- Hinge pin for one jaw of a pneumatic gripper; two in each, so 1,600 a year.
- It goes in from above through an aluminium cheek 9.25 thick, a steel jaw 15.9 wide in a 16 gap, and into a second cheek.
- Both cheeks are reamed 6 H7 and must hold it still. The jaw turns on it in a 6.04 bore, through 22 degrees.
- The hole ends on a shoulder 33.25 below the upper face. Its last 0.5 mm is only 5.8 across. From the shoulder a 3.3 knock-out hole runs on through the lower face.
- An M4 cone-point screw, square to the pin, locks it 3.4 above that shoulder.
- Crosswise load 1,050 N in a normal grip, 3,700 N if the jaw stalls alone while parallel.
- Greased, open to dust. It must come out again for service.

The jaw rubs on this pin at every stroke, so I choose 100Cr6, turned from bright bar, hardened through and ground centreless to 6.006 mm. That one diameter is a transition fit in the 6 H7 cheeks, where the locking screw holds it still, and leaves 0.034 mm of play in the jaw. No steps are needed, so it can pass straight through the centreless grinder.

In double shear that stall gives 3,700/(2 × 28.3) = 65 MPa, which is low for this steel. Bending governs. With the load spread evenly over jaw and cheeks, the moment is 3,700/2 × (15.9/4 + 0.05 + 9.25/2) = 16,000 N mm, and 16,000/21.2 = 755 MPa. Hardened through, 100Cr6 yields above 1,500 MPa, so the pin holds about twice over; left soft, it would bend.

The pin is 33.5 mm long and stands 0.25 mm proud when it sits on its shoulder. Its lower end tapers at 15 degrees over 1 mm to about 5.5 mm. The taper finds its way through cheek and jaw, and clears the 5.8 mm end of the hole.

A groove 2 mm wide with a 5.2 mm root takes the screw's cone. It runs right round, so the pin can go in at any angle, and it lies inside the lower cheek, away from the jaw. For service, the screw is backed out of the groove and a 3 mm drift through the knock-out hole drives the pin up and out.

CAD program (CadQuery, mm):

```python
"""Pivot pin."""

from math import radians, tan
import cadquery as cq

LEAD = 0.3
FORK_THICK = 34.5
SLOT = 16
PIVOT, PIVOT_PROUD = 6, 0.25
PIVOT_LENGTH, PIVOT_TIP, PIVOT_TAPER = 33.5, 1, 15  # its tapered tip leads through cheek and jaw to a shoulder in the lower cheek
PIVOT_PIN = 6.006
PIVOT_FLOOR = FORK_THICK / 2 + PIVOT_PROUD - PIVOT_LENGTH
LOCK_Y = -(FORK_THICK + SLOT) / 4  # a set screw in the lower cheek keeps each pivot pin on its shoulder
LOCK_ROOT, LOCK_GROOVE = 5.2, 2  # the groove in the pin that takes its cone point
LOCK_AT = LOCK_Y - PIVOT_FLOOR


def half_section(corners):
    """The sketch of a turned piece, from (diameter, z) corners."""
    return cq.Workplane("XZ").polyline([(d / 2, z) for d, z in corners]).close()


pin = half_section([
    (0, 0), (PIVOT_PIN - 2 * PIVOT_TIP * tan(radians(PIVOT_TAPER)), 0), (PIVOT_PIN, PIVOT_TIP),
    (PIVOT_PIN, PIVOT_LENGTH - LEAD), (PIVOT_PIN - 2 * LEAD, PIVOT_LENGTH), (0, PIVOT_LENGTH),
]).revolve(360, (0, 0, 0), (0, 1, 0))

groove = (
    cq.Workplane("XY", origin=(0, 0, LOCK_AT))
    .circle(PIVOT)
    .circle(LOCK_ROOT / 2)
    .extrude(LOCK_GROOVE / 2, both=True)
)

result = pin.cut(groove)
```
